We need the plate that closes a quadcopter's hub from below and carries the battery. Datum is the frame's centre, x across, y forward.

Above it are a 4 mm spacer, 52 mm wide at the waist, and four 20 mm wide arms at 45°. Each arm has M3 bolts at radius 38.5 on its centre line and at radius 45.5, 5.5 to either side. Tabs of 2.0 × 6.5 mm, long side forward, come down at (±21, ±21.75) and reach 1.8 mm below the spacer. They must be located here and must not touch the battery.

The battery hangs on a 20 mm wide, 2 mm thick strap that rises at x = ±21 and crosses above this plate. It pulls down with 11 N in a hard turn. Screws with 5.7 mm heads at (±15.25, ±15.25) are fitted from below, through this plate. Two more at (±21, 0) are already in place and need only a 2 mm key from below. Low cost matters. Yearly need: 1,000.

The tabs reach down 1.8 mm, so a 2 mm sheet takes them and leaves 0.2 mm to the battery. Phenolic laminate is cheap and is drilled and routed in one set-up.

Two strap slots, 21 × 3.4 mm, sit at x = ±21. Each is widened inboard by a 6.5 mm round, which the screw there doesn't need: a 2 mm key is 2.3 mm over its corners and passes the 3.4 mm slot, and the straight outboard side keeps out any thicker driver. Leave the round out before the plate is ordered; that saves routing and widens the strip beside it from 8 to 9.5 mm. The outboard side stays straight and keeps 3.3 mm of waist. The strap bears on the strip between its slot and the 19.5 mm square opening in the middle, 8 mm wide at the narrowest. Taken as a 21 mm beam with all 11 N at mid-span, it sees 11 × 21 / 4 / (8 × 2² / 6) = 11 MPa.

The slots' upper edges are chamfered by 0.3 mm where the strap turns over them. Four 6 mm holes pass the other screw heads. The outline is an X with 20 mm stubs, matching the arms.

CAD program (build123d, mm):

```python
"""Bottom plate."""

import math
from build123d import *

BOTTOM_T = 2.0
SIDE_T = 2.0
PLAY = 0.15  # of a tab in its slot
RELIEF_D = 1.2  # round corner reliefs, which let a square edge seat in a routed corner
LEAD_IN = 0.3  # chamfer on bolt holes, tab slots and strap slots
M3_HOLE = 3.2  # ISO 273, fine series
ARM_ANGLES = (45, 135, 225, 315)
ARM_W = 20.0
INNER_BOLT_R, OUTER_BOLT_R, OUTER_BOLT_PITCH = 38.5, 45.5, 11.0
STUB_R = 50.0
WAIST_W, WAIST_L, WAIST_BLEND = 52.0, 56.0, 10.0
STACK_PITCH = 30.5  # standard 30.5 x 30.5 M3 stack of 36 mm boards
BELLY_W, BELLY_R = 19.5, 3.0  # opening in the bottom plate
STACK_ACCESS_D = 6.0
TOWER_ACCESS_D = 6.5
STRAP_W = 3.4
STRAP_L = 21.0  # passes a standard 20 mm battery strap
STRAP_R = 1.2
TOWER_W = 40.0  # between the left and right tabs
FOOT_L = 50.0
TAB_L = 6.5
SIDE_X = (TOWER_W + SIDE_T) / 2
TAB_Y = (FOOT_L - TAB_L) / 2


def polar(radius, angle, centre=(0, 0)):
    return (centre[0] + radius * math.cos(math.radians(angle)), centre[1] + radius * math.sin(math.radians(angle)))


def square_of(width, length):
    return [(sx * width / 2, sy * length / 2) for sx, sy in ((1, 1), (-1, 1), (-1, -1), (1, -1))]


def round_the_frame(points):
    """Points of one arm, at all four."""
    return [polar(across, angle + 90, polar(along, angle)) for angle in ARM_ANGLES for along, across in points]


ARM_BOLTS = [(INNER_BOLT_R, 0), (OUTER_BOLT_R, OUTER_BOLT_PITCH / 2), (OUTER_BOLT_R, -OUTER_BOLT_PITCH / 2)]
FRAME_BOLTS = round_the_frame(ARM_BOLTS)
STACK_HOLES = square_of(STACK_PITCH, STACK_PITCH)
TOWER_SCREWS = [(-SIDE_X, 0), (SIDE_X, 0)]
TAB_SLOTS = square_of(2 * SIDE_X, 2 * TAB_Y)


def centre_outline():
    """The stubby X with its waist."""
    with BuildSketch() as outline:
        for angle in ARM_ANGLES[:2]:
            Rectangle(2 * STUB_R, ARM_W, rotation=angle)
        Rectangle(WAIST_W, WAIST_L)
        fillet([v for v in outline.vertices() if math.hypot(v.X, v.Y) < STUB_R], WAIST_BLEND)
    return outline.sketch


def relieved_slot(width, length):
    """A slot with a round relief in its long sides at each corner."""
    with BuildSketch() as slot:
        Rectangle(width, length)
        with Locations(square_of(width, length - RELIEF_D)):
            Circle(RELIEF_D / 2)
    return slot.sketch


def upper_rims(part):
    """The edges of all openings in a plate's upper face."""
    return [edge for wire in part.faces().sort_by(Axis.Z)[-1].inner_wires() for edge in wire.edges()]


outline, tab_slot = centre_outline(), relieved_slot(SIDE_T + PLAY, TAB_L + PLAY)
with BuildPart() as plate:
    extrude(outline, amount=BOTTOM_T)
    with BuildSketch():  # strap slots, widened inboard at the screws above; the waist outboard stays whole
        with Locations(TOWER_SCREWS):
            Circle(TOWER_ACCESS_D / 2)
        Rectangle(2 * SIDE_X, STRAP_L, mode=Mode.INTERSECT)
        with Locations(TOWER_SCREWS):
            RectangleRounded(STRAP_W, STRAP_L, STRAP_R)
    extrude(amount=BOTTOM_T, mode=Mode.SUBTRACT)
    with BuildSketch():  # slots for the ends of the tabs
        with Locations(TAB_SLOTS):
            add(tab_slot)
    extrude(amount=BOTTOM_T, mode=Mode.SUBTRACT)
    chamfer(upper_rims(plate), LEAD_IN)
    with BuildSketch():
        RectangleRounded(BELLY_W, BELLY_W, BELLY_R)
    extrude(amount=BOTTOM_T, mode=Mode.SUBTRACT)
    with Locations(STACK_HOLES):
        Hole(STACK_ACCESS_D / 2)
    with Locations([(x, y, BOTTOM_T) for x, y in FRAME_BOLTS]):
        CounterSinkHole(M3_HOLE / 2, M3_HOLE / 2 + LEAD_IN, counter_sink_angle=90)

result = plate.part
```
